300 covers a year, to close the open end of a robot's elbow housing against oil mist, metal dust and knocks.

The housing's end face is flat and 148 mm across, with an opening of 118 mm. It has six M5 threads on a 135 mm circle, 60° apart. A bar for cable plugs lies on the same face: 137 mm long, 20 wide and 3 thick, midway between two pairs of threads. Plugs and saddles on it stand 18 mm out from the face. The cables need another 30 mm in front of them for the slack that lets a fitter part the plugs.

Fitters open it with a straight key. It should continue the round shape of the housing, and have no sharp rim for people to catch on. Nothing outside limits its depth.

The depth comes from the plugs and their slack: 18 + 30 = 48 mm. The cover is 64 mm high with a 4.5 mm wall, so 59.5 mm are free inside.

It is a round cap, sand cast in A356. The pattern is cheap enough for a few hundred a year, and the shape draws straight out with 1.1° of draft. Only the rim, the holes and six places inside need machining.

Outside it is 148 mm, like the housing. The wall leaves an inner radius of 69.5 mm, which alone would clear the ends of the plug bar by 1 mm. That isn't enough, since a sand-cast wall can lie 1 mm off, and the cover would then catch on the bar. So a 25 mm end mill cuts the wall back to a radius of 70 mm, 5 mm up from the rim. That gives 1.5 mm of room and leaves 4 mm of wall. The cover fits the threads in six positions, so it is milled midway between all the screws, and clears the bar whichever way a fitter puts it on.

The threads lie so near the edge that a plain wall would be in the way of the screw heads. Six upright flutes, 12 mm wide and open to the outside, bring the screw heads down to a 7 mm thick foot, where a straight key reaches them. The inside bulges round each flute to keep the wall. The top edge is bevelled and rounded.

The rim meets the housing metal on metal, and oil mist can creep through such a joint if it is dry. So the fitter wipes both faces clean and lays a bead of oil-resistant liquid gasket on the rim each time the cover is closed. It runs inside the screw holes, so that no mist gets in along the screws.

CAD program (CadQuery, mm):

```python
"""Elbow cover."""

import math
import cadquery as cq

DRAFT = math.tan(math.radians(1.1))
ELBOW_R = 74
HEIGHT, EDGE = 64, 10
BOLT_PCD, BOLT_HOLE = 135, 5.5
GRIP = 7  # from the joint face up to the seats of the screw heads
LID_WALL, FLUTE = 4.5, 12
BAR_MILL, BAR_ROOM_H, BAR_ROOM_PCD = 25, 5, 115  # room for the ends of the plug bar, milled midway between the screws: cutter, height, places


def chamfered(points):
    """An outline of (diameter, z); a third number breaks that corner."""
    out = []
    for k, (d, z, *size) in enumerate(points):
        for d2, z2, *_ in (points[k - 1], points[(k + 1) % len(points)]) if size else ():
            part = size[0] / math.hypot((d2 - d) / 2, z2 - z)
            out.append((d + (d2 - d) * part, z + (z2 - z) * part))
        if not size:
            out.append((d, z))
    return out


def turned(points):
    """Revolves an outline of (diameter, z) about the z axis."""
    half = [(d / 2, z) for d, z in chamfered(points)]
    return cq.Workplane("XZ").polyline(half).close().revolve(360, (0, 0), (0, 1))


def lid_skin():
    d = 2 * ELBOW_R
    top = d - 2 * HEIGHT * DRAFT
    skin = (
        turned([(0, 0), (d, 0), (top, HEIGHT, EDGE), (0, HEIGHT)])
        .edges("%CIRCLE and (not <Z)")
        .fillet(7)
    )
    # Upright grooves that are open to the outside
    flutes = (
        cq.Workplane("XY", origin=(0, 0, GRIP))
        .polarArray(BOLT_PCD / 2 + FLUTE, 30, 360, 6)
        .slot2D(3 * FLUTE, FLUTE)
        .extrude(HEIGHT, taper=-1.5)
    )
    return skin.cut(flutes)


def lid_room():
    d, height = 2 * ELBOW_R - 2 * LID_WALL, HEIGHT - LID_WALL
    room = turned([(0, 0), (d, 0), (d - 3 * height * DRAFT, height, EDGE - 2), (0, height)])
    boss = cq.Solid.makeCone(FLUTE / 2 + 4, FLUTE / 2 + 4 + 1.5 * height * DRAFT, height)
    bosses = (
        cq.Workplane("XY")
        .polarArray(BOLT_PCD / 2, 30, 360, 6)
        .eachpoint(lambda loc: boss.moved(loc))
    )
    return room.cut(bosses)


bolt_holes = (
    cq.Workplane("XY")
    .polarArray(BOLT_PCD / 2, 30, 360, 6)
    .circle(BOLT_HOLE / 2)
    .extrude(GRIP)
)
bar_room = (
    cq.Workplane("XY")
    .polarArray(BAR_ROOM_PCD / 2, 0, 360, 6)
    .circle(BAR_MILL / 2)
    .extrude(BAR_ROOM_H)
)

# Each time the cover is closed, its rim gets a bead of liquid gasket inside the screw holes
cover = lid_skin().cut(lid_room()).cut(bolt_holes).cut(bar_room)

result = cover
```
